- Rotor shaft of a robot joint: 2,500 rpm, 0.66 N m peak. It drives two gear discs in opposite orbits of 0.45 mm.
- Datum z = 0: rear end.
- Ball bearings: bore 6 at z 3 to 7, bore 8 at z 20.5 to 24.5, bore 6 at z 31.7 to 35.7. Shims of 0.3 lie beside the discs.
- Discs: z 24.9 to 27.9 and 28.4 to 31.4. Caged 1.5 mm rollers run in their 12 mm bores and directly on this part, with about 750 N on each, opposed.
- Rotor hub: bore 7, z 15.5 to 20.3, fitted from the rear. No bearing may take the fitting force.
- A magnet holder, M6 × 0.5, clamps the rear bearing from behind.
- A 2 mm rod turns through the middle at output speed, guided at the rear by a bush 3.5 × 3.
- Greased gear end. 1,000 a year.

Rollers run straight on the throws, so these need a hard skin over a tough core: 16MnCr5, turned with the throws cut off centre, then case hardened and ground. The rear thread is kept soft.

Both throws are 9 across, which with two 1.5 rollers fills the 12 bore. An 11 mm collar, 0.5 wide, keeps the roller sets apart, and short cones lead the rollers up each throw's high side.

The two 750 N forces lie 3.5 apart and oppose each other, so the bearings 11.2 apart take only 750 × 3.5 / 11.2 = 234 N. At the front 6 mm journal that bends the shaft to about 27 MPa, even with the 3 mm bore for the rod.

The hub seat is 7.02, a press fit, and ends in a cone on which the rotor stops. The M6 thread draws the rotor on, then takes the magnet holder.

CAD program (build123d, mm):

```python
"""Eccentric shaft. Rotor shaft and both throws in one, hollow for the sensing rod. The rotor stops on the cone before the middle journal"""

import math
from build123d import *

EDGE = 0.2                                   # broken edges and seams
LEAD = 0.3                                   # lead-in of seats and spigots
PRESS = 0.02                                 # interference of a press fit
BOND = 0.04                                  # room for adhesive in a round seat
DRILL_POINT = 140
REAM_STOCK, REAM_SHORT = 0.2, 0.6            # a reamed hole is drilled so much smaller and deeper
MIDDLE_BEARING = (8, 14, 4, 9.4, 12.2)       # MR148-2RS
END_BEARING = (6, 12, 4, 8, 10.4)            # MR126-ZZ
THROW = 0.45
GEARS_AT = 47.8                              # where the gears begin; every ..._AT counts from the joint's rear face, 23 behind this part's z = 0
DISC_T, SPACER_T, END_PLAY = 3, 0.5, 0.1
CAM_D = 9
SHIM_T = 0.3
DISC_PACK = 2 * DISC_T + SPACER_T
REAR_DISC_AT = GEARS_AT + END_PLAY
FRONT_DISC_AT = REAR_DISC_AT + DISC_T + SPACER_T
FRONT_BEARING_AT = REAR_DISC_AT + DISC_PACK + SHIM_T
MIDDLE_BEARING_AT = REAR_DISC_AT - SHIM_T - END_PLAY - MIDDLE_BEARING[2]
STATOR_AT = 27
HUB_BORE = 7
HUB_CUP_L = 11.5
SHAFT_AT, SHAFT_BORE, SHAFT_NECK_D, SHAFT_COLLAR_D = 23, 3, 6.8, 11
SHAFT_THREAD_L, SHAFT_RELIEF_W, SHAFT_RELIEF_D = 2.3, 0.8, 5.3    # M6 x 0.5: draws the rotor on, then takes the magnet holder
REAR_BEARING_AT = 26
HUB_L = MIDDLE_BEARING_AT - 2 * END_PLAY - STATOR_AT
BUSH_D = 3.5
BUSH_L = 3


def worked_out(outline):
    """The outline as (radius, z, arc) with its corners cut; arc is the radius that leads to the point, + counterclockwise."""
    points = [Vector(p[0] / 2, p[1]) for p in outline]
    path = []
    for k, (here, given) in enumerate(zip(points, outline)):
        if len(given) == 2:
            path.append((here.X, here.Y, 0))
            continue
        back, on = (points[k - 1] - here).normalized(), (points[(k + 1) % len(points)] - here).normalized()
        size = given[2] if given[2] > 0 else -given[2] / math.tan(math.acos(back.dot(on)) / 2)
        arc = 0 if given[2] > 0 else math.copysign(given[2], on.cross(back).Z)
        a, b = here + back * size, here + on * size
        path += [(a.X, a.Y, 0), (b.X, b.Y, arc)]
    return path


def half_section(outline):
    """The face that is revolved about Z."""
    path = worked_out(outline)
    with BuildSketch(Plane.XZ) as sketch:
        with BuildLine():
            for a, b in zip(path, path[1:] + path[:1]):
                RadiusArc(a[:2], b[:2], -b[2]) if b[2] else Line(a[:2], b[:2])
        make_face()
    return sketch.sketch


def point_of(d, angle=DRILL_POINT):
    return d / 2 / math.tan(math.radians(angle / 2))


def blind_hole(d, depth, core, past):
    """A tapped or reamed hole, with the drilled hole running on past it."""
    with BuildPart(mode=Mode.PRIVATE) as hole:
        revolve(half_section([(0, 0), (0, -depth - past - point_of(core)), (core, -depth - past), (core, -depth), (d, -depth), (d, 0)]), Axis.Z)
    return hole.part


def reamed(d, depth):
    return blind_hole(d, depth, round(d - REAM_STOCK, 1), REAM_SHORT)


def from_behind(z):
    """The work plane of a face that looks to the rear; x stays, so y is mirrored."""
    return Plane((0, 0, z), x_dir=(1, 0, 0), z_dir=(0, 0, -1))


SHAFT_L = FRONT_BEARING_AT + END_BEARING[2] - EDGE - SHAFT_AT
NECK_Z, HUB_SEAT_Z = REAR_BEARING_AT + END_BEARING[2] - SHAFT_AT, STATOR_AT + HUB_CUP_L - SHAFT_AT
JOURNAL_Z, REAR_CAM_Z, FRONT_CAM_Z = STATOR_AT + HUB_L - SHAFT_AT, REAR_DISC_AT - SHAFT_AT, FRONT_DISC_AT - SHAFT_AT
CAM_END_Z, SHAFT_RELIEF_Z = FRONT_CAM_Z + DISC_T, SHAFT_THREAD_L + SHAFT_RELIEF_W
CAM_RAMP = LEAD * (SHAFT_COLLAR_D - CAM_D) / (2 * THROW)  # a cone that leads the rollers up each throw's high side
SHAFT_OUTLINE = [(0, 0), (END_BEARING[0], 0, LEAD), (END_BEARING[0], SHAFT_THREAD_L), (SHAFT_RELIEF_D, SHAFT_THREAD_L), (SHAFT_RELIEF_D, SHAFT_RELIEF_Z), (END_BEARING[0], SHAFT_RELIEF_Z),
                 (END_BEARING[0], NECK_Z), (SHAFT_NECK_D, NECK_Z), (SHAFT_NECK_D, HUB_SEAT_Z - 2 * LEAD),
                 (HUB_BORE + PRESS, HUB_SEAT_Z), (HUB_BORE + PRESS, JOURNAL_Z - LEAD), (MIDDLE_BEARING[0], JOURNAL_Z + EDGE), (MIDDLE_BEARING[0], REAR_CAM_Z),
                 (CAM_D, REAR_CAM_Z), (SHAFT_COLLAR_D, REAR_CAM_Z + CAM_RAMP), (SHAFT_COLLAR_D, CAM_END_Z - CAM_RAMP), (CAM_D, CAM_END_Z),
                 (END_BEARING[0], CAM_END_Z), (END_BEARING[0], SHAFT_L, LEAD), (0, SHAFT_L)]
CAMS = [(-THROW, REAR_CAM_Z), (THROW, FRONT_CAM_Z)]

bush_seat = reamed(BUSH_D + BOND, BUSH_L)
with BuildPart() as shaft:
    revolve(half_section(SHAFT_OUTLINE), Axis.Z)
    for x, z in CAMS:
        with BuildSketch(Plane.XY.offset(z)):
            Circle(SHAFT_COLLAR_D)
            with Locations((x, 0)):
                Circle(CAM_D / 2, mode=Mode.SUBTRACT)
        extrude(amount=DISC_T, mode=Mode.SUBTRACT)
    Hole(SHAFT_BORE / 2)
    with Locations(from_behind(0)):
        add(bush_seat, mode=Mode.SUBTRACT)

result = shaft.part
```
